To report a robot joint's output angle, a magnetic code ring (34 mm outside, 20 mm inside, 1.5 mm thick) has to turn with a 14.99 mm cable tube at up to 35 rpm, and this part carries it. It slides on from the tube's rear end until it meets a snap ring, and the code ring's front face must lie level with that stop, because a sensor stands 0.5 mm ahead; the face that the ring is bonded to must be within 0.03 mm of its place behind the stop. The tube has a flat 4.3 mm behind the stop, at 90°, for locking, and a circuit board lies 6.9 mm behind the stop; the air is dry, the only load is the ring's own weight, and the yearly need is 1,000.

Position matters here and strength does not, so this is a small turned collar of 6061-T6 with one flange.

The collar's front end meets the snap ring. The flange's front face lies 1.5 mm behind that end, exactly the code ring's thickness, so the bonded ring comes level with the stop. This one turned step, held to 1.5 ± 0.03 mm, is the carrier's whole share in the sensor's gap; the ring's own thickness error and the glue film under it come on top. The flange is 34 mm across and backs the whole ring, and the 19.96 mm collar centres it.

The bore is 15.02 mm, a sliding fit on the tube. Behind the flange, a radial hole for an M2 set screw meets the tube's flat at 4.3 mm. The wall there is 2.5 mm, about six turns of thread. The whole collar is 6 mm long, which leaves 0.9 mm to the circuit board.

The part in CadQuery (millimetres):

```python
"""Output ring carrier."""

import cadquery as cq

EDGE = 0.3
SLIP = 0.02
PLAY = 0.04
TAIL_BORE = 15
CODE_OD, CODE_ID, CODE_T = 34, 20, 1.5
COLLAR_FLANGE_T, COLLAR_L, COLLAR_SET_Z = 1.2, 6, -4.3

COLLAR_D, COLLAR_FLANGE_AT = CODE_ID - PLAY, -CODE_T - COLLAR_FLANGE_T

flange = (
    cq.Workplane("XY", origin=(0, 0, COLLAR_FLANGE_AT))
    .circle(CODE_OD / 2)
    .extrude(COLLAR_FLANGE_T)
    .faces("<Z")
    .edges()
    .chamfer(EDGE)
)

set_hole = cq.Workplane("XZ", origin=(0, 0, COLLAR_SET_Z)).circle(2 / 2).extrude(-CODE_OD / 2)

carrier = (
    cq.Workplane("XY")
    .circle(COLLAR_D / 2)
    .extrude(-COLLAR_L)
    .faces("|Z")
    .edges()
    .chamfer(EDGE)
    .union(flange)
    .faces(">Z")
    .workplane(origin=(0, 0, 0))
    .hole(TAIL_BORE + SLIP)
    .edges(cq.selectors.RadiusNthSelector(0))
    .chamfer(EDGE)
    .cut(set_hole)
)

result = carrier
```
